- Job: the body of a food container. It holds at least 3.3 L of salty, sour food and gives the cover something to seal on and hook under.
- Datum: the surface it stands on, z up. All outlines are rounded rectangles with corner centres at x ±79.5, y ±47 mm; "radius" is the corner radius.
- Seal: presses down at z 103.5, between radii 37.6 and 44.0.
- Cover's centring rib: enters the mouth at radius 37.5, down to z 96.5.
- Hooks: catch a downward edge at z 99.1, whose outer face is at radius 44.4. Their tips reach in to radius 39.4.
- Steady hook pull, upward: 40 N on each long side over four 14 mm teeth; 30 N on each short side over two. Each brings 0.64 times as much outward.
- Stacking: it stands on another cover, inside a ridge 1.2 mm high whose foot is at radius 25.3.
- At most 500 g; pale pink outside; no pockets that hold water.
- -20 to 70 °C.
- 100,000 a year.

Salt, acid and strong colour point to stainless 304, deep drawn in one piece so that the inside has no seam. Under a short side's hooks, 30 N upward at 5.6 mm and 19 N outward at 4.2 mm, over 28 mm, bend the land at about 210 MPa. Annealed 304 yields at 205, so 0.5 mm sheet relies on the draw's hardening. Sheet of 0.6 mm would weigh 540 g.

The depth of 103 mm is under three corner radii, which suits a draw and redraw. The rim turns outward as the sealing land and then hangs down 4.4 mm to the hooks' edge. It stays open below, so it drains, and its edge is rounded.

The base is raised 2 mm in the middle, so the tub stands on a ring and does not rock. The bottom edge curves up early enough to clear the ridge of the cover below. Paint goes on the outside only.

CAD program (FreeCAD, mm):

```python
"""Tub."""

import FreeCAD as App
import Part
from FreeCAD import Vector
from math import hypot, radians, sqrt, tan

CORNER_X, CORNER_Y = 79.5, 47
SLOPE = tan(radians(1))  # draft
SHEET = 0.5
LAND_Z = 103.5
BAND_R, WALL_R = 38.2, 36.3
STEP_Z, STEP_H, STEP_BEND = 83.5, 2.5, 2.5
KNEE_Z, KNEE_BEND, BILGE_ANGLE, FOOT_BEND = 20, 75, 22, 9.5
PANEL_R, PANEL_RUN, PANEL_RISE, PANEL_BEND = 13, 5, 2, 5  # raised panel in the base
RIM_R, RIM_H, RIM_BEND = 44.4, 4.4, 1.5
RIM_EDGE = 0.2  # the rim hangs open, so that it drains and can be wiped; its edge is rounded


def plan(radius, z, height):
    """The plate whose outline in plan has this corner radius."""
    x, y = CORNER_X + radius, CORNER_Y + radius
    plate = Part.makeBox(2 * x, 2 * y, height, Vector(-x, -y, z))
    uprights = [edge for edge in plate.Edges if edge.BoundBox.ZLength > height / 2]
    return plate.makeFillet(radius, uprights)


def rounded(corners, offset=0):
    """A line through corners, each given as (across, height, fillet), moved to its right by offset.

    Gives its first point, the start, middle and end of each bend, and its last point.
    """
    points = [Vector(0, across, z) for across, z, _ in corners]
    ways = [(b - a).normalize() for a, b in zip(points, points[1:])]
    rights = [Vector(0, way.z, -way.y) for way in ways]
    line = [points[0] + rights[0] * offset]
    for i in range(1, len(points) - 1):
        radius = corners[i][2]
        reach = radius * tan(ways[i - 1].getAngle(ways[i]) / 2)
        inward = (ways[i] - ways[i - 1]).normalize()
        middle = points[i] + inward * (hypot(radius, reach) - radius)
        line += [
            points[i] - ways[i - 1] * reach + rights[i - 1] * offset,
            middle + (rights[i - 1] + rights[i]).normalize() * offset,
            points[i] + ways[i] * reach + rights[i] * offset,
        ]
    line.append(points[-1] + rights[-1] * offset)
    return line


def draw_bends(point, line):
    """Draw a rounded line from point as far as the end of its last bend."""
    edges = []
    for start, middle, end in zip(line[1::3], line[2::3], line[3::3]):
        edges.append(Part.LineSegment(point, start).toShape())
        edges.append(Part.Arc(start, middle, end).toShape())
        point = end
    return edges


def tub_inside():
    """The tub's inside face, from the base panel up the wall and over the land to the rim's edge."""
    knee_r = WALL_R - (STEP_Z - KNEE_Z) * SLOPE
    foot_r = knee_r - (KNEE_Z - SHEET) * tan(radians(BILGE_ANGLE))
    return [
        (PANEL_R - PANEL_RUN, SHEET + PANEL_RISE, 0),
        (PANEL_R, SHEET + PANEL_RISE, PANEL_BEND),
        (PANEL_R + PANEL_RUN, SHEET, PANEL_BEND),
        (foot_r, SHEET, FOOT_BEND),
        (knee_r, KNEE_Z, KNEE_BEND),
        (WALL_R, STEP_Z, STEP_BEND),
        (BAND_R - (LAND_Z - STEP_Z - STEP_H) * SLOPE, STEP_Z + STEP_H, STEP_BEND),
        (BAND_R, LAND_Z, RIM_BEND),
        (RIM_R, LAND_Z, RIM_BEND),
        (RIM_R, LAND_Z - RIM_H, 0),
    ]


inside = rounded(tub_inside())
outside = rounded(tub_inside(), SHEET)[::-1]

# the rim's edge
rim_z = LAND_Z - RIM_H
nip = RIM_EDGE * (1 - sqrt(0.5))
outer_top = Vector(0, RIM_R, rim_z + RIM_EDGE)
outer_middle = Vector(0, RIM_R - nip, rim_z + nip)
outer_foot = Vector(0, RIM_R - RIM_EDGE, rim_z)
inner_foot = Vector(0, RIM_R - SHEET + RIM_EDGE, rim_z)
inner_middle = Vector(0, RIM_R - SHEET + nip, rim_z + nip)
inner_top = Vector(0, RIM_R - SHEET, rim_z + RIM_EDGE)

# the section, drawn in radius and height
edges = draw_bends(inside[0], inside)
edges += [
    Part.LineSegment(inside[-2], outer_top).toShape(),
    Part.Arc(outer_top, outer_middle, outer_foot).toShape(),
    Part.LineSegment(outer_foot, inner_foot).toShape(),
    Part.Arc(inner_foot, inner_middle, inner_top).toShape(),
]
edges += draw_bends(inner_top, outside)
edges += [
    Part.LineSegment(outside[-2], outside[-1]).toShape(),
    Part.LineSegment(outside[-1], inside[0]).toShape(),
]
section = Part.Face(Part.Wire(edges))

# each corner, with the straight wall that runs up to it
up = Vector(0, 0, 1)
corner = section.revolve(Vector(0, 0, 0), up, 90)
walls = []
for x, y, length, angle in (
    (-CORNER_X, CORNER_Y, 2 * CORNER_X, 0),
    (-CORNER_X, -CORNER_Y, 2 * CORNER_Y, 90),
    (CORNER_X, -CORNER_Y, 2 * CORNER_X, 180),
    (CORNER_X, CORNER_Y, 2 * CORNER_Y, 270),
):
    straight = section.extrude(Vector(length, 0, 0))
    for piece in (corner, straight):
        walls.append(piece.rotated(Vector(0, 0, 0), up, angle).translated(Vector(x, y, 0)))

panel = plan(PANEL_R - PANEL_RUN, PANEL_RISE, SHEET)
tub = panel.multiFuse(walls).removeSplitter()

result = tub
Part.show(result)
```
